- Right-hand side of the feed tray on a vibrating screen, seen from the discharge end. It keeps workpieces and media from a finishing bowl on the tray and guides strays back in.
- Datum: the floor under the middle of the discharge wall; x outward, y toward the feed, z up.
- Tray floor: its edge is at x 237. Its underside rises 4° from z 473 at y 1280 to z 493 at y 1566, where an upright back closes the tray.
- Box: its rear plate, at y 1300 to 1303, has an opening whose edge is at x 240. The box's top is at z 588.
- The bowl's spout is 420 mm wide and enters over the back; its edges are at about z 588.
- The inside will get a 4 mm soft lining.
- It shakes at 27 m/s² and 24 Hz, wet, at up to 35 °C.
- Machine limits: x 550, z 900.
- 60 a year.

One folded sheet makes both the wall and a wing that widens the catch. At 60 a year it is laser cut from 3 mm S235 and bent once, with no tool of its own, and it welds straight to floor and box.

The wall stands at x 237 to 240, against the floor's edge and in the box's opening. Its lower edge is cut at 4° to follow the floor. Once lined, it leaves 23 mm beside the spout.

The fold is at z 596, so the wing passes over the box's top at 588. From there the wing rises outward at 38° to x 354; pieces that land on it are shaken back down to the floor. Its outer corners are rounded to 18 mm.

The wing needs no brace. It weighs about 0.9 kg, so shaking bends the fold with 0.9 x 27 x 0.07 = 1.7 N m. On 288 x 3² / 6 = 432 mm³ that is about 4 N/mm².

CAD program (CadQuery, mm):

```python
"""Far tray side."""

import math
import cadquery as cq


def sin(degrees):
    return math.sin(math.radians(degrees))


def cos(degrees):
    return math.cos(math.radians(degrees))


def tan(degrees):
    return math.tan(math.radians(degrees))


SHEET, BEND = 3, 3  # sheet of the box, and its inner bend radius
TRAY_X, TRAY_FROM, TRAY_TO, TRAY_Z, TRAY_SLOPE = 240, 1278, 1566, 473, 4
WING_ROOT_Z, WING_ANGLE, WING_ROOT, WING_LENGTH, WING_TAPER, WING_RADIUS = 596, 38, 10, 145, (14, 22), 18


def tray_z(y):
    """Height of the underside of the tray's floor."""
    return TRAY_Z + (y - TRAY_FROM) * tan(TRAY_SLOPE)


WING_PLANE = cq.Plane((TRAY_X, 0, WING_ROOT_Z), (cos(WING_ANGLE), 0, sin(WING_ANGLE)), (-sin(WING_ANGLE), 0, cos(WING_ANGLE)))

# upright sheet, folded over into the root of the wing
knee = WING_PLANE.toWorldCoords((WING_ROOT, 0, 0))
outer_knee = WING_PLANE.toWorldCoords((WING_ROOT, 0, SHEET))
outer_x = TRAY_X - SHEET
outer_z = WING_ROOT_Z + SHEET * tan((90 - WING_ANGLE) / 2)
section = [
    (TRAY_X, TRAY_Z),
    (TRAY_X, WING_ROOT_Z),
    (knee.x, knee.z),
    (outer_knee.x, outer_knee.z),
    (outer_x, outer_z),
    (outer_x, TRAY_Z),
]
middle = (TRAY_FROM + TRAY_TO) / 2
side = (
    cq.Workplane("XZ", origin=(0, TRAY_FROM, 0))
    .polyline(section)
    .close()
    .extrude(-(TRAY_TO - TRAY_FROM))
    .edges(cq.selectors.NearestToPointSelector((TRAY_X, middle, WING_ROOT_Z)))
    .fillet(BEND)
    .edges(cq.selectors.NearestToPointSelector((outer_x, middle, outer_z)))
    .fillet(BEND + SHEET)
)

# tapered wing with rounded tip corners
wing = (
    cq.Workplane(WING_PLANE)
    .polyline([
        (WING_ROOT, TRAY_FROM),
        (WING_LENGTH, TRAY_FROM + WING_TAPER[0]),
        (WING_LENGTH, TRAY_TO - WING_TAPER[1]),
        (WING_ROOT, TRAY_TO),
    ])
    .close()
    .extrude(SHEET)
    .edges(cq.selectors.ParallelDirSelector(WING_PLANE.zDir))
    .edges(">X")
    .fillet(WING_RADIUS)
)

# lower edge follows the slope of the tray's floor
below = (
    cq.Workplane("YZ")
    .polyline([(TRAY_FROM, TRAY_Z), (TRAY_TO, TRAY_Z), (TRAY_TO, tray_z(TRAY_TO))])
    .close()
    .extrude(TRAY_X)
)

result = side.union(wing).cut(below)
```
